Closing a steering servo from below, this cover also supports its control board. Take the middle of the servo's underside as datum, x towards the output and z up; nothing may stand below z 0. The body above ends at z 3.2, about 40.1 × 20.6 mm outside and 38.1 × 18.6 mm inside, less bosses that fill its corners to 2 mm from the screw axes. A notch 5.6 mm wide in its +x end, open at z 3.2, holds the lead's rubber grommet, and the cover's rim must close it. A 17 mm motor on (−10.3, 0) reaches down to z 1.0. The board is 0.8 mm thick and 16.6 mm wide, from x −1.4 to 17.8, with its underside at 3.2 and ribs 0.15 mm above it; its corners are cut 2.15 mm clear of the screw axes. Four 2 mm screws at (±18, ±8.2), with heads 3.4 × 1 mm, pass through from below. It sees dust and knocks. We make 20,000 a year in moulds without slides.

A shallow tray in PBT-GF30, injection moulded and parted at z 3.0, at the foot of the seam's 0.2 mm bevel, meets all of this with a straight-opening tool.

The floor is 1 mm thick, but 0.8 mm under the motor, which leaves a 0.2 mm gap there. Each corner has a notch 1.15 mm deep, so the 1 mm screw heads stay 0.15 mm inside the underside.

Lips 0.8 mm high fit inside the body with 0.05 mm of play. They locate the cover and cover the long seams against dust. They stop for 6 mm beside the motor, because the can would run into them.

Two posts carry the board's corners next to the motor, and an upstand on each keeps the board from sliding towards it. The other two corners rest on ledges round the screw holes.

The model, in build123d:

```python
"""Bottom cover."""

from math import asin, cos, degrees, radians, sin
from typing import NamedTuple
from build123d import *

CASE_L = 40.5
CASE_W = 21
CORNER_R = 1.3
INSIDE_R = 0.3
DRAFT = 0.6
LOW_SEAM = 3.2
SEAM_BEVEL = 0.2
LIP_PLAY = 0.05
SCREW_X, SCREW_Y = 18, 8.2
SCREW_CLEAR = 2.2
SCREW_BOSS_R = 2
HOOD_DRAFT = 3
CRADLE_PLAY = 0.15
FLOOR, MOTOR_FLOOR = 1, 0.8  # thinner under the motor
BOTTOM_INSET, BOTTOM_DRAFT, BOTTOM_EDGE_R = 0.2, 3, 0.9
NOTCH_R, NOTCH_H = 2.1, 1.15  # room for the screw heads
LIP_T, LIP_H, LIP_GAP = 0.8, 0.8, 6  # the gap passes the motor
POST_L, POST_Y = 1.6, 7.3  # under the board's far corners


class Gear(NamedTuple):
    module: float
    teeth: int
    shift: float
    z: float  # underside of the teeth
    width: float
    bore: float
    backlash: float = 0.02  # by which its teeth are thinned

    @property
    def pitch_r(self):
        return self.module * self.teeth / 2

    @property
    def tip_r(self):
        return self.pitch_r + self.module * (1 + self.shift)

    @property
    def root_r(self):
        return self.tip_r - 2.25 * self.module

    @property
    def top(self):
        return self.z + self.width


FINE = 0.3
SHIFT = 0.3
MOTOR_SHIFT = 0.36
FAST_BACKLASH = 0.03
PIN_D = 2
FAST_PLAY = 0.03
MOTOR_SHAFT_D = 1.5
MOTOR_PINION = Gear(FINE, 11, MOTOR_SHIFT, 14.5, 1.8, MOTOR_SHAFT_D, FAST_BACKLASH)
WHEEL_1 = Gear(FINE, 30, -MOTOR_SHIFT, 15.2, 1, 3.2, FAST_BACKLASH)
PINION_1 = Gear(FINE, 12, SHIFT, WHEEL_1.top, 3.2, PIN_D + FAST_PLAY, FAST_BACKLASH)
WHEEL_2 = Gear(FINE, 35, -SHIFT, 17.9, 1.2, 3.5, FAST_BACKLASH)
FAR = (-11.4, 0)
SIDE_ANGLE = 32


def polar(centre, radius, angle):
    return centre[0] + radius * cos(radians(angle)), centre[1] + radius * sin(radians(angle))


SIDE = polar(FAR, PINION_1.pitch_r + WHEEL_2.pitch_r, SIDE_ANGLE)
FIRST_CENTRES = MOTOR_PINION.pitch_r + WHEEL_1.pitch_r
MOTOR_ANGLE = degrees(asin(SIDE[1] / FIRST_CENTRES))  # from the motor, on the centre line, to the first wheel's axis
MOTOR_AT = polar(SIDE, -FIRST_CENTRES, MOTOR_ANGLE)
MOTOR_D = 17
BOARD_X = (-1.4, 17.8)
BOARD_PLAY = 0.15
SCREWS = [(sx * SCREW_X, sy * SCREW_Y) for sx in (-1, 1) for sy in (-1, 1)]
BOTTOM_L, BOTTOM_W = CASE_L - 2 * BOTTOM_INSET, CASE_W - 2 * BOTTOM_INSET
MOUTH_L, MOUTH_W = BOTTOM_L - 2 * FLOOR, BOTTOM_W - 2 * FLOOR  # inside, at the low seam


def corner_plan(radius):
    """The case's four corners, each out to a radius round its screw."""
    reach = 4
    with BuildSketch(mode=Mode.PRIVATE) as plan:
        with GridLocations(2 * SCREW_X + reach, 2 * SCREW_Y + reach, 2, 2):
            RectangleRounded(reach + 2 * radius, reach + 2 * radius, radius)
    return plan.sketch


def room_plan(length, width, boss_r):
    """The inside of the case: a rectangle less the screw bosses."""
    with BuildSketch(mode=Mode.PRIVATE) as plan:
        Rectangle(length, width)
        add(corner_plan(boss_r), mode=Mode.SUBTRACT)
    return plan.sketch


def drafted(plan, z_from, z_to, angle=DRAFT):
    """A plan extruded between two heights. It narrows towards z_to; with a negative angle it widens."""
    start = Plane((0, 0, z_from), z_dir=(0, 0, z_to - z_from))
    with BuildPart(mode=Mode.PRIVATE) as prism:
        for face in plan.faces():
            solid = Solid.extrude(Pos(0, 0, z_from) * face, (0, 0, z_to - z_from))
            add(solid.draft(solid.faces().filter_by(Plane.XY, reverse=True), start, angle))
    return prism.part


def strip(x0, x1, y0, y1):
    return Pos((x0 + x1) / 2, (y0 + y1) / 2) * Face(Wire.make_rect(abs(x1 - x0), abs(y1 - y0)))


def disc(place, d):
    return Pos(*place) * Face(Wire.make_circle(d / 2))


def rounded_plan(length, width, radius):
    with BuildSketch(mode=Mode.PRIVATE) as plan:
        RectangleRounded(length, width, radius)
    return plan.sketch


lip_y, lip_x = MOUTH_W / 2 - LIP_PLAY, SCREW_X - SCREW_BOSS_R - LIP_PLAY
stop_x = BOARD_X[0] - BOARD_PLAY
with BuildPart() as cover:
    add(drafted(rounded_plan(BOTTOM_L, BOTTOM_W, CORNER_R), LOW_SEAM, 0, BOTTOM_DRAFT))
    fillet(cover.edges().group_by(Axis.Z)[0], BOTTOM_EDGE_R)
    chamfer(cover.edges().group_by(Axis.Z)[-1], SEAM_BEVEL)
    add(drafted(corner_plan(NOTCH_R), 0, NOTCH_H, BOTTOM_DRAFT), mode=Mode.SUBTRACT)
    tray = drafted(room_plan(MOUTH_L, 2 * (lip_y - LIP_T), NOTCH_R + LIP_T), LOW_SEAM, FLOOR).solid()
    add(tray.fillet(INSIDE_R, tray.edges().group_by(Axis.Z)[0]), mode=Mode.SUBTRACT)
    add(drafted(disc(MOTOR_AT, MOTOR_D + 2 * CRADLE_PLAY), MOTOR_FLOOR, LOW_SEAM, -DRAFT), mode=Mode.SUBTRACT)  # room for the motor
    for s in (-1, 1):  # lips that locate it, and posts that carry and stop the board
        for x0, x1 in ((-lip_x, MOTOR_AT[0] - LIP_GAP / 2), (MOTOR_AT[0] + LIP_GAP / 2, lip_x)):
            add(drafted(strip(x0, x1, s * (lip_y - LIP_T), s * lip_y), LOW_SEAM, LOW_SEAM + LIP_H, HOOD_DRAFT))
        add(drafted(strip(stop_x - LIP_T, stop_x + POST_L, s * POST_Y, s * lip_y), LOW_SEAM, FLOOR, -DRAFT))
        add(drafted(strip(stop_x - LIP_T, stop_x, s * POST_Y, s * (lip_y - LIP_T / 2)), LOW_SEAM, LOW_SEAM + LIP_H, HOOD_DRAFT))
    with Locations(*[(*p, LOW_SEAM) for p in SCREWS]):
        Hole(SCREW_CLEAR / 2)

result = cover.part
```
